The rod of this air cylinder is hexagonal, so no catalogue seal fits it. Design one.

The rod is polished stainless, 8.95 mm across flats and 10 mm over its rounded corners. It slides 25 mm at up to 0.5 m/s and can roll 0.7 degrees either way. Its end is a cone down to 7.8 mm, over which the seal is pushed by hand. Outside is a plain round bore of 14.5 mm in aluminium, with a flared mouth of 15.6 mm. The room along the rod is 3.4 mm. A bronze guide closes it on the outer side and leaves a gap of up to 0.26 mm round the rod.

Pressure comes from the inner side only, 0 to 1.0 MPa, and the seal must hold at low pressure too. It runs in lithium grease at 5 to 40 °C. Yearly need is 600, plus spares for service kits.

Two lips facing the pressure seal from the first moment by their own squeeze, and air then presses them harder. Each is 0.25 mm oversize: the outer lip measures 15 mm free, and the inner opening is 0.25 mm inside the rod's section all round. At 8.45 mm across flats it still passes the rod's 7.8 mm end.

The groove between the lips is 1.5 mm deep, round on its outer flank and hexagonal on its inner one. The inner lip is therefore equally thick on flats and corners and bends alike on both. The rod also stretches it by 5.5%, and that pull bears on the corners only, so the lip presses harder there than on the flats. The heel fills the other half of the 3 mm width. It grips the bore by 0.06 mm, and as moulded it clears the rod by 0.05 mm. The grip takes about 0.03 mm of this, and well below 1.0 MPa the air squeezes the rubber across the rest, so under pressure the heel rubs as well as the lip.

Nitrile suits air and this grease. The seal is compression moulded, with a separate core pin for the hexagonal hole. The mould parts at the lips' tips. The sealing edges lie 0.3 mm behind them, after a small bevel, so no flash reaches them.

The part in build123d (millimetres):

```python
"""Rod seal. Two lips at z = 0 face the pressure."""

from build123d import *

GLAND_D = 14.5
GUIDE_FLATS = 9
ROD_FLATS, ROD_CORNERS = GUIDE_FLATS - 0.05, 10
SEAL_WIDTH, SEAL_LIPS = 3, 1.5
SEAL_EDGE, SEAL_BEVEL = 0.3, 0.15  # each sealing edge lies behind a bevel, clear of the mould's parting
SEAL_SQUEEZE = 0.25  # of each lip
SEAL_HEEL_D, SEAL_LIP_D = GLAND_D + 0.06, GLAND_D + 2 * SEAL_SQUEEZE
SEAL_HEEL_PLAY = 0.05  # round the rod
VEE_MOUTH_D, VEE_ROOT_D = 13.4, 12.7  # the vee's outer flank
VEE_MOUTH_OFF, VEE_ROOT_OFF = 0.55, 0.85  # its inner flank, from the rod: the lip is equally thick all round
UP = (Align.CENTER, Align.CENTER, Align.MIN)


def half_section(*points):
    """A closed outline of (radius, z), to be revolved about Z."""
    with BuildSketch(Plane.XZ) as section:
        with BuildLine():
            Polyline(*points, close=True)
        make_face()
    return section.sketch


def hexagon(flats, z=0, corners=None):
    """A hexagon with a flat toward +X; `corners` trims it to that diameter."""
    with BuildSketch(Plane.XY.offset(z)) as section:
        RegularPolygon(flats / 2, 6, major_radius=False, rotation=30)
        if corners:
            Circle(corners / 2, mode=Mode.INTERSECT)
    return section.sketch


def round_the_rod(*levels):
    """A solid through sections that follow the rod's: each is (how far outside it, z)."""
    with BuildPart() as sleeve:
        loft([hexagon(ROD_FLATS + 2 * off, z, ROD_CORNERS + 2 * off) for off, z in levels], ruled=True)
    return sleeve.part


def rod_seal_opening():
    """The seal's hole: the rod's section, narrowing toward the lip."""
    return round_the_rod((SEAL_BEVEL - SEAL_SQUEEZE, 0), (-SEAL_SQUEEZE, SEAL_EDGE), (SEAL_HEEL_PLAY, SEAL_LIPS), (SEAL_HEEL_PLAY, SEAL_WIDTH))


def rod_seal_vee():
    """The groove between the lips: round outside, like the rod inside."""
    with BuildPart() as vee:
        Cone(VEE_MOUTH_D / 2, VEE_ROOT_D / 2, SEAL_LIPS, align=UP)
        add(round_the_rod((VEE_MOUTH_OFF, 0), (VEE_ROOT_OFF, SEAL_LIPS)), mode=Mode.SUBTRACT)
    return vee.part


def rod_seal_outside():
    lip, heel = SEAL_LIP_D / 2, SEAL_HEEL_D / 2
    with BuildPart() as outside:
        revolve(half_section((0, 0), (lip - SEAL_BEVEL, 0), (lip, SEAL_EDGE), (heel, SEAL_LIPS), (heel, SEAL_WIDTH), (0, SEAL_WIDTH)), Axis.Z)
    return outside.part


with BuildPart() as seal:
    add(rod_seal_outside())
    add(rod_seal_vee(), mode=Mode.SUBTRACT)
    add(rod_seal_opening(), mode=Mode.SUBTRACT)

result = seal.part
```
